Nine hundred small ribs a year close the ends of a drone's two control surfaces and of the fixed tail beside them, six to an aircraft. Each stands between two flat skins that meet at the trailing edge and whose inner faces each rise 0.1 mm per millimetre forward. In the control surfaces an edge strip ends just short of 15 mm from that edge. A spar there, slanting 8 degrees from square to the rib, has its rear face 93 mm ahead of the trailing edge, measured square to that edge. The fixed tail has no edge strip; the wing's spar, at the same slant, has its rear face 106 mm ahead of the edge, and a 2 mm hinge wire passes between rib and spar at 101 mm, both measured the same way. Liquid foam is poured in at one end of a control surface while air leaves at the other, and 5 mm round plugs close both ways afterwards. The ribs carry little more than the pressure of the rising foam, but their outer faces see rain.

At this number one common piece matters more than anything else. The space is symmetric about the chord plane, so a symmetric wedge fits all six places, left and right, but alone it closes only the four in the control surfaces. In the fixed tail it leaves 13 mm open ahead of it, where the hinge wire passes, and a slit up to 3 mm high over the 15 mm behind it. A longer rib would not go between edge strip and spar in the control surfaces, so I keep the one rib and close the rest at assembly. Before the upper skin goes on, a block of soft closed-cell foam 14 mm long, 22 mm high and 10 mm thick is glued in ahead of the rib, for the wire to pierce, and thickened epoxy is laid behind the rib, high enough for the skin to squeeze it into the whole slit. That takes 300 blocks a year. The hole is not needed there and gets a plug as well.

I laser-cut it from 3 mm birch plywood. It is 78.5 mm long, 2.9 mm high at the back and 18.5 mm at the front, which leaves 0.075 mm for glue under each skin. Its front end stops 0.4 mm short, so that a square-cut plate clears the slanting spar.

The hole for foam and air is 5.2 mm, to take the 5 mm plug, and sits 52 mm from the trailing edge. The rib is just over 10 mm high there, so 2.5 mm of wood remains above and below. Varnish keeps rain out of the faces, and the glued edges are left bare.

The model, in CadQuery:

```python
"""End rib. Closes an elevon's end, and the fixed tail beside it, there with a block of soft foam ahead and epoxy behind."""

import math
import cadquery as cq

TOP = 1
BELLY = -1
HALF_SPAN = 1000
ROOT_TE = 45
TIP_TE = 186
WEDGE = 0.1  # slope of the flat rear faces
BOND = 0.15  # glue line
PLY = 3
HINGE_V = 101
LEAF_REACH = 5
ELEVON_RIB_TAIL = 15
ELEVON_RIB_HOLE = (52, 0, 5.2)
TE_SWEEP = math.atan2(TIP_TE - ROOT_TE, HALF_SPAN)
ELEVON_FACE_V = HINGE_V - LEAF_REACH


def wedge_corners(front, slope, aft=ELEVON_RIB_TAIL):
    return [(s, face * (slope * s - BOND / 2)) for face, ends in ((BELLY, (aft, front)), (TOP, (front, aft))) for s in ends]


x, y, d = ELEVON_RIB_HOLE

result = (
    cq.Workplane("XY")
    .polyline(wedge_corners((ELEVON_FACE_V - PLY) / math.cos(TE_SWEEP) - PLY * math.tan(TE_SWEEP), WEDGE))
    .close()
    .moveTo(x, y)
    .circle(d / 2)
    .extrude(PLY / 2, both=True)
)
```
